The electronics case of a spraying drone is closed by a screwed lid, and spray must not get in between. Please design the seal.

Datum is the centre of the case's opening, on its flat top flange. The opening is 207 × 127 mm with 7.5 mm corner radii. The lid stands on ten round feet, 6 mm across, which hold it 1.35 mm above the flange: at x ±114, y ±33, and at x 0 and ±70, y ±69.5. The screws run through these feet and bite into plastic, so they can't press hard.

The lid comes off for service. IP55 is wanted, outdoors. One per machine, 20,000 a year.

Small screws in plastic can't squeeze solid rubber along 670 mm of joint, so I use soft closed-cell foam. At 2 mm thick it is pressed to 1.35 mm, about a third, and the lid's feet keep anyone from crushing it further.

The ring's inner edge follows the opening, 207 × 127 mm. Its outer edge is 212.8 × 132.8 mm, which makes it 2.9 mm wide. On the long sides that ends 0.1 mm short of the feet, so the whole seal runs inside the screws and their holes need no sealing of their own.

It is die-cut in one piece, so there is no joint to leak. An adhesive face holds this thin ring on the flange while the lid goes on and when it comes off.

The model, in build123d:

```python
"""Avionics gasket."""

import math
from build123d import *

CASE_SIZE = (212, 132)
CUT = Mode.SUBTRACT


def cos(degrees):
    return math.cos(math.radians(degrees))


def tan(degrees):
    return math.tan(math.radians(degrees))


def rect(width, length, radius=0, x=0, y=0):
    return [(x + a * width / 2, y + b * length / 2, radius) for a, b in ((-1, -1), (1, -1), (1, 1), (-1, 1))]


def sketch(corners, z=0, inset=0):
    """A face through corners (x, y) or (x, y, radius), drawn in all round by inset."""
    points = [Vector(c[0], c[1], z) for c in corners]
    sense = math.copysign(1, sum(a.cross(b).Z for a, b in zip(points, points[1:] + points[:1])))
    runs = []
    for k, corner in enumerate(corners):
        a, b = (points[k] - points[k - 1]).normalized(), (points[(k + 1) % len(points)] - points[k]).normalized()
        tip = points[k] + Vector(0, 0, sense).cross(a + b) * (inset / (1 + a.dot(b)))
        if len(corner) > 2 and corner[2]:
            radius, half = max(corner[2] - inset * sense * math.copysign(1, a.cross(b).Z), 0.2), a.get_angle(b) / 2
            runs.append([tip - a * radius * tan(half), tip + (b - a).normalized() * radius * (1 / cos(half) - 1), tip + b * radius * tan(half)])
        else:
            runs.append([tip])
    edges = []
    for run, following in zip(runs, runs[1:] + runs[:1]):
        if len(run) == 3:
            edges.append(Edge.make_three_point_arc(*run))
        if (run[-1] - following[0]).length > 1e-5:
            edges.append(Edge.make_line(run[-1], following[0]))
    return Face(Wire(edges))


def pad(corners, z0, z1, draft=0, mode=Mode.ADD, on=Plane.XY):
    """Extrudes the outline from z0 to z1, narrowing by the draft."""
    if draft:
        return loft([on * sketch(corners, z0), on * sketch(corners, z1, abs(z1 - z0) * tan(draft))], ruled=True, mode=mode)
    return extrude(on * sketch(corners, z0), z1 - z0, dir=on.z_dir, mode=mode)


LID_GASKET_T = 2
LID_GASKET = [rect(CASE_SIZE[0] + grow, CASE_SIZE[1] + grow, 10 + grow / 2) for grow in (0.8, -5)]

with BuildPart() as p:
    pad(LID_GASKET[0], 0, LID_GASKET_T)
    pad(LID_GASKET[1], 0, LID_GASKET_T, mode=CUT)

result = p.part
```
